Between the cylinder and head of an oil-free pump lies a piece that carries its intake and exhaust valves, for dry air at up to 2 bar; 40,000 are needed a year. Around the cylinder's axis, the 40 mm bore has a 47 mm rim that ends 0.1 mm below this piece and seals on a 41 × 2 mm O-ring; four M4 screws stand on a 45 mm square; the cap below has a 5 × 1.6 mm tab at the front edge, and the 54 mm square head above has a 4 × 1.5 mm notch there, an inlet chamber in front, an exhaust chamber behind, and a seal between them that rings the axis at 2.7 mm radius. Each valve is a 0.15 mm tongue, 9.4 mm wide, with an 8 mm round tip 14 mm from its M3 × 4 screw, which is set with thread lock, under a 0.76 mm strip.

The intake tongue goes below, with its screw on the axis, where the head's seal closes the through hole; its port lies 14 mm forward, under the inlet chamber. The exhaust tongue lies crosswise on top, 10.5 mm behind the axis. Its screw's hole also runs through, from the bore to the exhaust chamber, and there the thread lock must seal it. Both ports are 6 mm, so the 8 mm tips overlap them by 1 mm all round.

One screw can't stop a tongue from turning. Each therefore lies in a recess 9.525 mm wide and 0.4 mm deep, whose walls keep it over its port.

The O-ring's groove is 1.5 mm deep. With the 0.1 mm gap that squeezes the ring by 20%. Its inner wall is 41.6 mm, so the ring is slightly stretched and stays in place when the plate is turned over.

The plate is A380, die-cast with a notch below and a tab above at the front edge, so it goes in one way only. It is faced to 3.5 mm, and a fine milling pass finishes the valve seats last.

CAD program (FreeCAD, mm):

```python
"""Valve plate. Inlet chamber over its front half, exhaust chamber over its rear half."""

from math import radians, tan

import FreeCAD as App
import Part
from FreeCAD import Vector

STOCK = 0.4  # on cast faces that are machined
DRAFT, CORE_DRAFT = 1.5, 2.5
M3 = 3
M4_CLEAR = 4.5
SQUARE, CORNER_R, SCREW_PITCH = 54, 4.5, 45
PLATE_T = 3.5
CAP_TAB, PLATE_TAB, TAB_DEEP, TAB_PLAY = (5, 1.6), (3.4, 1.2), 1.4, 0.3  # the tabs: wide, high
REED_L = 14
RECESS_W, RECESS_H, RECESS_BACK = 9.525, 0.4, 2.5  # its walls keep tongue and strip within 1.5 deg of the port
VALVE_PORT_D = 6
INTAKE_PORT, EXHAUST_SCREW, EXHAUST_PORT = (0, -REED_L), (REED_L / 2, 10.5), (-REED_L / 2, 10.5)
RING_GROOVE_D = (41.6, 46.9)
RING_GROOVE_H = 1.5
SCREWS = [(i * SCREW_PITCH / 2, j * SCREW_PITCH / 2) for i, j in ((1, 1), (-1, 1), (-1, -1), (1, -1))]

ORIGIN, Z_AXIS = Vector(0, 0, 0), Vector(0, 0, 1)


def slope(angle):
    return tan(radians(angle))


def square_slab(start, end, taper):
    """The outline that cap, valve plate and head share, full size at the start."""
    height = end - start
    inset = height * slope(taper)
    half = SQUARE / 2
    corner = half - CORNER_R  # centre of the corner radius

    profile = Part.makePolygon([
        Vector(-half, -corner, start),
        Vector(-half + inset, -corner, end),
        Vector(half - inset, -corner, end),
        Vector(half, -corner, start),
        Vector(-half, -corner, start),
    ])
    across = Part.Face(profile).extrude(Vector(0, 2 * corner, 0))
    along = across.rotated(ORIGIN, Z_AXIS, 90)

    quarter = Part.makeCone(CORNER_R, CORNER_R - inset, height, Vector(corner, corner, start), Z_AXIS, 90)
    corners = [quarter.rotated(ORIGIN, Z_AXIS, angle) for angle in (0, 90, 180, 270)]
    return across.multiFuse([along] + corners).removeSplitter()


def tab(size, z, play=0):
    """The tab on a front edge; with play, the notch that takes it."""
    width, high = size
    deep = TAB_DEEP + (1 if play else -0.15)
    return Part.makeBox(
        width + 2 * play,
        deep,
        high + play + 1,
        Vector(-width / 2 - play, TAB_DEEP + play - SQUARE / 2 - deep, z - 1),
    )


def cored_screw_holes(start, end):
    """Clearance holes for the head screws, narrowest at the start."""
    height = end - start
    return [
        Part.makeCone(M4_CLEAR / 2, M4_CLEAR / 2 + height * slope(CORE_DRAFT), height, Vector(x, y, start))
        for x, y in SCREWS
    ]


def plate_casting():
    return (
        square_slab(-STOCK, PLATE_T + STOCK, DRAFT)
        .cut(tab(CAP_TAB, 0, TAB_PLAY))
        .cut(cored_screw_holes(-STOCK, PLATE_T + STOCK))
    )


def reed_recess():
    """Recess for a reed that is screwed down at the origin and points to -x."""
    r = RECESS_W / 2
    outline = [
        Part.LineSegment(Vector(-REED_L, -r, 0), Vector(RECESS_BACK, -r, 0)),
        Part.Arc(Vector(RECESS_BACK, -r, 0), Vector(RECESS_BACK + r, 0, 0), Vector(RECESS_BACK, r, 0)),
        Part.LineSegment(Vector(RECESS_BACK, r, 0), Vector(-REED_L, r, 0)),
        Part.Arc(Vector(-REED_L, r, 0), Vector(-REED_L - r, 0, 0), Vector(-REED_L, -r, 0)),
    ]
    wire = Part.Wire([curve.toShape() for curve in outline])
    return Part.Face(wire).extrude(Vector(0, 0, RECESS_H))


def hole(position, diameter):
    x, y = position
    return Part.makeCylinder(diameter / 2, PLATE_T + 2, Vector(x, y, -1))


machined = Part.makeBox(2 * SQUARE, 2 * SQUARE, PLATE_T, Vector(-SQUARE, -SQUARE, 0))
ring_groove = Part.makeCylinder(RING_GROOVE_D[1] / 2, RING_GROOVE_H).cut(
    Part.makeCylinder(RING_GROOVE_D[0] / 2, RING_GROOVE_H)
)

intake_recess = reed_recess().rotated(ORIGIN, Z_AXIS, 90)
exhaust_recess = reed_recess().translated(Vector(EXHAUST_SCREW[0], EXHAUST_SCREW[1], PLATE_T - RECESS_H))

plate = (
    plate_casting()
    .common(machined)
    .fuse(tab(PLATE_TAB, PLATE_T))
    .cut(ring_groove)
    .cut(intake_recess)
    .cut(exhaust_recess)
)

ports = [hole(position, VALVE_PORT_D) for position in (INTAKE_PORT, EXHAUST_PORT)]
reed_screws = [hole(position, M3) for position in ((0, 0), EXHAUST_SCREW)]

result = plate.cut(ports + reed_screws).removeSplitter()
Part.show(result)
```
